- Underside of a 2.6 kg bench reader. Carries its housing and its chassis. 1,500 a year.
- Datum: centre of the housing's foot; y to the rear, z up; mm.
- Housing: foot 341 x 183, standing at z = 0. M3 threads face down at (-160, ±80.5, 89), (160, -80.5, 63) and (112, 80.5, 63).
- Chassis: flat underside at z = 53, M3 threads at (±142, -55) and (±157.5, 64).
- A lamp unit hangs to z = 1 over x 80 to 140, y -32 to 2. Users reach its filter wheel from below, through an opening closed by a 58 x 76 cover centred at (101, -15). The cover laps the opening by 10 all round and has M3 screws 33 either side of its centre in y.
- Four feet, 12 in diameter, at (±145, ±73).
- A thumb adds 30 N downward through the chassis.
- Wiped with water and 70% ethanol.

Eight supports at three heights, a rim and a hatch opening suit one moulding. It is PC-ABS with a 3 mm floor and 1° draft; its resistance to ethanol wiping is still to be tested.

The supports are hollow posts, open below. An M3 x 8 screw goes up inside and clamps through a 3 mm end, so even the 89 mm posts need no long screw and have no thick core to sink. Their walls are about 2.1 mm. If one post took the whole 30 N, its 11 mm top with a 6.8 mm hollow would see 30 / 59 mm² = 0.5 MPa.

Ribs 1.8 mm thick and 5 mm high join the chassis posts and pass round the lamp unit, which hangs lower than their tops. The rim stands 4 mm above the floor and clears the housing's foot by about 0.2 mm, which guides it into place.

The hatch opening is 38 x 56 mm. Bosses beside it deepen the screw holes to 6 mm, because the floor alone is too thin for 4 mm threaded inserts.

The part in CadQuery (millimetres):

```python
"""Base. Here z = 0 is the bench, under the 6 mm feet; the housing's foot, the brief's z = 0, is at z = 9."""

import math
import cadquery as cq

WALL, DRAFT, RIB = 3, 1, 1.8
BASE_L, BASE_W, BASE_Z, BASE_H = 347, 189, 6, 7
LENGTH, DEPTH, FLOOR_Z = 341, 183, BASE_Z + WALL  # the housing at its foot
SLOPE = math.tan(math.radians(DRAFT))
CASE_POSTS = [(-160, -80.5, 98), (-160, 80.5, 98), (160, -80.5, 72), (112, 80.5, 72)]
INSERT_D = 4
DECK_POSTS = [(side * x, y) for x, y in ((142, -55), (157.5, 64)) for side in (-1, 1)]
HATCH_X = 101
HATCH_W = 38
HATCH_L = 56
HATCH_SCREWS = [(0, -33), (0, 33)]
PLATE_Y = -15
DECK_Z = 64
DECK_T = 2
UNDER_Z = DECK_Z - DECK_T


def slab(bounds, z0, z1, radius=0, taper=0):
    """A rectangle extruded from z0 to z1."""
    x0, x1, y0, y1 = bounds
    outline = cq.Sketch().rect(x1 - x0, y1 - y0)
    if radius:
        outline = outline.vertices().fillet(radius).reset()
    plane = cq.Workplane("XY", origin=((x0 + x1) / 2, (y0 + y1) / 2, z0))
    return plane.placeSketch(outline).extrude(z1 - z0, taper=taper)


def rounds(d, z0, z1, at=((0, 0),)):
    return cq.Workplane("XY", origin=(0, 0, z0)).pushPoints(at).circle(d / 2).extrude(z1 - z0)


BASE_POSTS = CASE_POSTS + [(x, y, UNDER_Z) for x, y in DECK_POSTS]


def post(x, y, z, r, z0):
    cone = cq.Solid.makeCone(r + (z - z0) * SLOPE, r, z - z0, cq.Vector(x, y, z0))
    return cq.Workplane(obj=cone)


base = slab((-BASE_L / 2, BASE_L / 2, -BASE_W / 2, BASE_W / 2), BASE_Z, BASE_Z + BASE_H, 4, DRAFT)
base = base.faces(">Z").edges().chamfer(1.8)
x, y = LENGTH / 2 + 0.3, DEPTH / 2 + 0.3
base = base.cut(slab((-x, x, -y, y), BASE_Z + BASE_H, FLOOR_Z, 3, DRAFT))
for x, y in DECK_POSTS[1::2]:  # ribs between the chassis posts
    base = base.union(slab((-x, x, y - RIB / 2, y + RIB / 2), FLOOR_Z, FLOOR_Z + 5, taper=DRAFT))
for x, y in DECK_POSTS[:2]:
    base = base.union(
        slab((x - RIB / 2, x + RIB / 2, y, DECK_POSTS[-1][1]), FLOOR_Z, FLOOR_Z + 5, taper=DRAFT)
    )
base = base.cut(
    slab(
        (HATCH_X - HATCH_W / 2, HATCH_X + HATCH_W / 2, PLATE_Y - HATCH_L / 2, PLATE_Y + HATCH_L / 2),
        FLOOR_Z,
        BASE_Z,
        5,
        DRAFT,
    )
)
for _, y in HATCH_SCREWS:
    base = base.union(post(HATCH_X, PLATE_Y + y, FLOOR_Z + WALL, INSERT_D, FLOOR_Z))
    base = base.cut(rounds(INSERT_D, BASE_Z, FLOOR_Z + WALL, [(HATCH_X, PLATE_Y + y)]))
for x, y, z in BASE_POSTS:  # hollow posts, screwed from below
    base = base.union(post(x, y, z, 5.5, FLOOR_Z))
    base = base.cut(post(x, y, z - WALL, 3.4, BASE_Z))
    base = base.cut(rounds(3.4, z - WALL, z, [(x, y)]))

result = base
```
